- Keeps the piston's O-ring in its seat at the top of a pipette cylinder.
- Datum: piston axis and the upper face of the cylinder's flange, which is 20 mm across. The seat is open at that face, 6.5 mm wide and 2 mm deep.
- A ground ceramic piston, 4 mm in diameter, slides through. It may touch only the O-ring.
- Two M3 screws at 7 mm either side of the axis pass through the flange into the plastic block below. Their heads are 5.5 mm across and 3 mm high, each on a 0.8 mm washer or ring terminal.
- The ring terminal carries the liquid sensor's signal, which must reach the steel cylinder.
- The screw heads are also the piston drive's lower stop, and their tops must stand 6 mm above the flange. A stalled drive presses on them with 94 N.
- A return spring stands beside the flange. The nut on top of it comes down to 0.5 mm above the flange's face, and its corners reach to 10.1 mm from the axis.
- Indoor air, 15 to 30 °C; 300 a year.

A flat disc does all of this: it covers the O-ring, carries the screw heads and conducts. I turn it from phosphor bronze bar, which conducts well and does not rust, so the signal passes from the ring terminal to the cylinder's flange. The screw holes are drilled in a jig.

The thickness follows from the stop. Of the 6 mm above the flange, the screw head takes 3 and the washer 0.8, which leaves 2.2 mm. The disc lies flat on the flange, so the stop's 94 N only compresses it.

The bore is 4.6 mm, 0.3 mm clear of the piston all round when the disc is centred. Play in the screw holes can take 0.2 mm of that, which leaves 0.1 mm. The disc still covers 0.95 mm of the seat's width on each side, or 0.75 mm at the least when off centre, enough to keep the O-ring from riding up with the piston.

At 19 mm diameter the disc is 1 mm smaller than the flange, to make room for the return spring's nut. A 20 mm disc would support the screw heads fully, with 0.25 mm to spare at the edge, but it is too wide for the nut. Centred, it would clear the nut's corners by only 0.1 mm, and the 3.4 mm holes let the disc sit 0.2 mm off centre on the M3 screws, where the corners could catch on its rim. The 19 mm disc leaves 0.4 mm even then. The screw heads overhang its edge by 0.25 mm when it is centred, and 0.8 mm of bronze remains outside their holes, which is enough.

The model, in CadQuery:

```python
"""Gland."""

import cadquery as cq

GLAND_T = 2.2
PUMP_BORE = 4.6
CLEARANCE = {3: 3.4}
SCREWS = {
    "Gland screw": [(0, -7), (0, 7)],
}

result = (
    cq.Workplane("XY")
    .circle(19 / 2)  # clears the return spring's nut, even off centre
    .circle(PUMP_BORE / 2)
    .pushPoints(SCREWS["Gland screw"])
    .circle(CLEARANCE[3] / 2)
    .extrude(GLAND_T)
)
```
